- Fixed point for the small hydraulic cylinder that swings a harvester's chain saw.
- It stands square on a 20 mm steel wall; distances count from that wall's face.
- The cylinder's eye is 24 mm wide and turns on a shoulder screw: 20 mm shoulder, 25 mm long, M16 thread 22 mm long.
- The screw's shoulder must seat 48 mm from the wall, level with the saw arm that carries the cylinder's other end. The eye's middle is then at 60.5 mm.
- Worst load: 40 mm bore at 10 MPa, 12.6 kN across the anchor when it pushes, 9.4 kN when it pulls.
- Chips, chain oil and wet around it.
- Quantity: 6 a year.

The anchor is a short cantilever. The load acts 60.5 mm from the wall, so the root sees 12,600 × 60.5 = 0.76 kNm. A 44 mm round gives 760,000 / 8,363 = 91 MPa there, which leaves S355 a good reserve for a load that reverses, and for the weld.

I turn it from bar, 48 mm long, with both ends faced square, so that the shoulder screw stands parallel to the saw's axis. The M16 hole is 30 mm deep for the 22 mm thread. It stops 18 mm short of the wall, and the most heavily bent section stays solid. The 1 mm chamfer at the foot helps the weld all round.

CAD program (build123d, mm):

```python
"""Saw anchor."""

import math
from collections import namedtuple
from build123d import *

Round = namedtuple("Round", "x y r")  # a circle that an outline wraps; a negative r is hollow
Bearing = namedtuple("Bearing", "bore outer width split")
REAR_X = -770
SAW_PLATE_T = 20
BOX_X = REAR_X - SAW_PLATE_T
SAW_BEARING = Bearing(100, 140, 16, 120)  # crossed rollers
HUB_SPIGOT_L = 37
SAW_ARM_X = REAR_X - HUB_SPIGOT_L - SAW_BEARING.width
SAW_ARM_T = 15


def polar(r, angle, centre=(0, 0)):
    return (centre[0] + r * math.cos(math.radians(angle)), centre[1] + r * math.sin(math.radians(angle)))


def heading(a, b):
    return math.degrees(math.atan2(b[1] - a[1], b[0] - a[0]))


def outline(*nodes):
    """A face through corners (x, y), rounded corners (x, y, radius) and Round circles; anticlockwise if it has circles."""
    wraps = [n.r if isinstance(n, Round) else 0 for n in nodes]
    ways = [heading(a, b) - math.degrees(math.asin((rb - ra) / math.dist(a[:2], b[:2])))
            for a, b, ra, rb in zip(nodes, nodes[1:] + nodes[:1], wraps, wraps[1:] + wraps[:1])]
    ends = []
    for k, node in enumerate(nodes):
        into, out = ways[k - 1], ways[k]
        if wraps[k]:
            ends.append((polar(wraps[k], into - 90, node), polar(wraps[k], out - 90, node)))
        else:
            back = node[2] * abs(math.tan(math.radians(out - into) / 2)) if len(node) > 2 else 0
            ends.append((polar(-back, into, node), polar(back, out, node)))
    edges = []
    for k, (start, end) in enumerate(ends):
        if math.dist(start, end) > 1e-6:
            edges.append(Edge.make_tangent_arc(start, polar(1, ways[k - 1]), end))
        if math.dist(end, following := ends[(k + 1) % len(ends)][0]) > 1e-6:
            edges.append(Edge.make_line(end, following))
    face = Face(Wire(edges))
    return face if face.normal_at().Z > 0 else -face


def turned(*steps):
    """The half section of a round piece about Z, through (diameter, z) and chamfered (diameter, z, chamfer) corners."""
    points, spots = [], [(s[0] / 2, s[1]) for s in steps]
    for k, step in enumerate(steps):
        if len(step) > 2:
            points += [polar(step[2], heading(spots[k], spots[j % len(steps)]), spots[k]) for j in (k - 1, k + 1)]
        else:
            points.append(spots[k])
    return Plane.XZ * outline(*points)


length = BOX_X - SAW_ARM_X + SAW_ARM_T
with BuildPart() as part:
    revolve(turned((0, 0), (44, 0, 1), (44, length, 1), (16, length), (16, length - 30), (0, length - 30)))

result = part.part
```
